Disinfectant flows from a hand valve on a fogger to a nozzle near its muzzle through this pipe. Both fittings take 8 mm tube in sockets 8 mm deep, closed by compression nuts that need 12 mm of straight tube beyond the socket. The sockets face each other on parallel axes. The nozzle's fitting is a banjo, which is pushed onto the pipe before its bolt goes in. Measured from the floor of the nozzle's socket, the valve's floor lies 229 mm along the barrel, 38.7 mm further out from it and 14.3 mm lower. The barrel's guard is a cylinder of 40.5 mm radius, whose axis runs 52.3 mm inward of the nozzle's socket and 8.3 mm below it. Pressure reaches 4 bar at up to 42 L/h. The pipe is in plain view, near hot metal, and gets knocked. 30 a year.

A hose would be quicker to fit, but a knock would push it onto the hot guard. I bend 8 x 1 mm tube in 304, which stands heat and most disinfectants and keeps its shape when knocked. Chlorine bleach pits it, and must not be fogged through it. The 6 mm bore carries 42 L/h at only 0.4 m/s, and at 4 bar the wall is stressed to about 1 MPa.

The two ends are parallel and offset by √(38.7² + 14.3²) = 41 mm. Two equal and opposite bends of about 14° in one plane join them, so the pipe lies flat on the bender and needs no twist between bends.

Each bend's corner lies 30 mm from the pipe's end. With a 24 mm bend radius, three times the tube's diameter, that leaves 27 mm straight: 8 mm in the socket and 19 mm for the nut. The closest point to the guard is at the nozzle, with 8.5 mm of air.

The part in build123d (millimetres):

```python
"""Fog pipe, drawn in its place on the machine: x runs outward from the barrel, y from nozzle to valve, z up.
The barrel's axis lies at x = 0, z = 644, and the floor of the nozzle's socket at (52.3, 222, 652.3)."""

from math import cos, radians, sin
from build123d import *

BARREL_Z = 644
CASE_Y = (533, 800)
VALVES = ((91, 638), (93, 590))
VALVE_SOCKET = 82
NOZZLES = ((200, 9), (148, -7))
BANJO_R = 53
PIPE_D, PIPE_WALL, PIPE_BEND, PIPE_RUNS = 8, 1, 24, ((30, 30), (30, 30))


def polar(r, angle, centre=(0, 0)):
    return centre[0] + r * cos(radians(angle)), centre[1] + r * sin(radians(angle))


BANJOS = [polar(BANJO_R, angle, (0, BARREL_Z)) for _, angle in NOZZLES]
CUT = Mode.SUBTRACT
PIPE_SOCKET, BANJO_BRANCH = 8, 30


def pipe_points(k):
    (x, z), (u, w), (first, last) = BANJOS[k], VALVES[k], PIPE_RUNS[k]
    start, end = NOZZLES[k][0] + BANJO_BRANCH - PIPE_SOCKET, CASE_Y[0] - VALVE_SOCKET
    return [Vector(x, start, z), Vector(x, start + first, z), Vector(u, end - last, w), Vector(u, end, w)]


points = pipe_points(0)
d = PIPE_D
wall = PIPE_WALL
radius = PIPE_BEND

with BuildPart() as pipe:
    with BuildLine() as path:
        FilletPolyline(*points, radius=radius)
    with BuildSketch(Plane(points[0], z_dir=points[1] - points[0])):
        Circle(d / 2)
        Circle(d / 2 - wall, mode=CUT)
    sweep(path=path.line)

result = pipe.part
```
